The open middle of a three-jaw gripper needs a lid that keeps chips off the wedge inside. Datum: the jaws' finger-face plane, depths measured into the gripper.

- Housing: round recess Ø75.6, floor at 3.5 mm; three M4 threads at r 27, midway between the jaws, for countersunk screws.
- Jaws, 120° apart: when closed, their finger faces begin at r 36. Inside that, noses 26 mm wide run beneath the lid at 2 mm depth.
- Wedge: its tip also comes up to 2 mm. It has three 20 mm wide arms in line with the jaws and a core reaching r 17 between them.
- The outer face, with a 0.25 mm film on it, must stay below the finger faces.
- No working load; dust and chips; 500 a year.

The recess and the finger plane leave about 3 mm, and a workpiece may knock the lid, so it is 3 mm DC01 sheet, zinc plated. Laser cutting gives the outline without a tool.

The disc is Ø75 with three flats at r 35.5, which clear the closed jaws by 0.5 mm. Its face lies 0.5 mm below the finger faces, so the film still has 0.25 mm to spare.

A flat back would lie at 3.5 mm and foul the noses and the wedge. Ways 1.8 mm deep are therefore milled into it: three of 27 mm width for jaws and arms, and a Ø38 circle for the core. They leave 0.3 mm of clearance and 1.2 mm of steel, which thins to 0.2 mm at the very edge of the flats, where the outer face has its 1 mm chamfer. The screws sit between the ways, where the sheet keeps its full thickness for the countersinks.

The part in build123d (millimetres):

```python
"""Centre cover. Origin: the middle of its back, 3.5 deep from the finger faces; Z points out of the gripper."""

from build123d import *

JAW_ANGLES = (0, 120, 240)
FLANK_ANGLES = (60, 180, 300)
NECK_W = 27
NOSE_Z = 2
CAP_D, CAP_FLAT_R, CAP_Z, CAP_T, CAP_EDGE, CAP_GAP = 75, 35.5, 0.5, 3, 1, 0.3
CAP_WAY_DEPTH = CAP_Z + CAP_T + CAP_GAP - NOSE_Z  # ways in its back let the wedge stand deeper in the jaws
CAP_SCREW_R = 27
CAP_HOLE_D = 4.8
CAP_HUB_D = 38
HEAD = 2.24
OUTWARD = (Align.MIN, Align.CENTER)


def around(r, angles, z=0):
    """Places on a circle, each with its X pointing outward."""
    return [Rot(0, 0, a) * Pos(r, 0, z) for a in angles]


def three_flats(d, flat_r):
    with BuildSketch() as outline:
        Circle(d / 2)
        with Locations(around(flat_r, JAW_ANGLES)):
            Rectangle(d, d, align=OUTWARD, mode=Mode.SUBTRACT)
    return outline.sketch


with BuildPart() as cover:
    extrude(three_flats(CAP_D, CAP_FLAT_R), CAP_T)
    chamfer(cover.faces().sort_by(Axis.Z)[-1].edges(), CAP_EDGE)
    with Locations(around(CAP_SCREW_R, FLANK_ANGLES, CAP_T)):
        CounterSinkHole(CAP_HOLE_D / 2, HEAD * 4 / 2, counter_sink_angle=90)
    with BuildSketch():  # ways for the wedge's tip and the jaws' noses
        Circle(CAP_HUB_D / 2)
        with Locations(around(0, JAW_ANGLES)):
            Rectangle(CAP_D, NECK_W, align=OUTWARD)
    extrude(amount=CAP_WAY_DEPTH, mode=Mode.SUBTRACT)

result = cover.part
```
